Every servo actuator on a test machine carries its motor's ratings where a fitter can read them. The plate goes on one flat side of an anodised aluminium motor housing, on a land 56 mm wide between two lengthwise grooves and 250 mm long. The housing reaches 100 °C at most and gets wiped free of grease and dust. The plate carries no load, and nothing may be drilled for it, because the brake and the stator's windings lie just behind the wall. Yearly need: 72.

With no drilling allowed, the plate is glued, so it wants a flat back and little weight. I take 5052 aluminium sheet, 0.8 mm thick: it expands with the housing, so heat does not work the glue line, and bare aluminium stands up to wiping.

At 76 × 48 mm it leaves 8 mm of the land's width free, so it can sit clear of both grooves and be glued over its whole back. The corners have a 3 mm radius, since a sharp corner is where a cloth would catch and start to peel it. The blank is laser-cut, which needs no tool for 72 a year, and tumbled to take off the burr.

A blank plate would show none of the motor's ratings, so the front gives them, one to a line: 400 V, 12 A, 5.5 kW, 35 N m and 1500 rpm. The letters and figures are at least 3 mm high and laser-engraved 0.1 mm deep after tumbling, so that wiping does not take them off.

The part in build123d (millimetres):

```python
"""Rating plate."""

from build123d import *

PLATE_SIZE = (48, 76, 0.8)
RATINGS = ("400 V", "12 A", "5.5 kW", "35 N m", "1500 rpm")
FONT_SIZE, LINE_PITCH, ENGRAVING = 6, 8, 0.1    # at this font size even the small letters are 3 high


def flat_piece(outline, thickness, holes=(), corner=0):
    """A laser-cut plate; holes are (diameter, places)."""
    with BuildPart() as piece:
        with BuildSketch() as blank:
            Polygon(*outline, align=None)
            if corner:
                fillet(blank.vertices(), corner)
            for d, places in holes:
                with Locations(*places):
                    Circle(d / 2, mode=Mode.SUBTRACT)
        extrude(amount=thickness)
    return piece.part


def oblong(x0, x1, y0, y1):
    return [(x0, y0), (x1, y0), (x1, y1), (x0, y1)]


w, h, t = PLATE_SIZE

with BuildPart() as plate:
    add(flat_piece(oblong(-h / 2, h / 2, -w / 2, w / 2), t, corner=3))
    with BuildSketch(Plane.XY.offset(t)):         # laser-engraved in the front, after tumbling
        for k, rating in enumerate(RATINGS):
            with Locations((0, (2 - k) * LINE_PITCH)):
                Text(rating, font_size=FONT_SIZE)
    extrude(amount=-ENGRAVING, mode=Mode.SUBTRACT)

result = plate.part
```
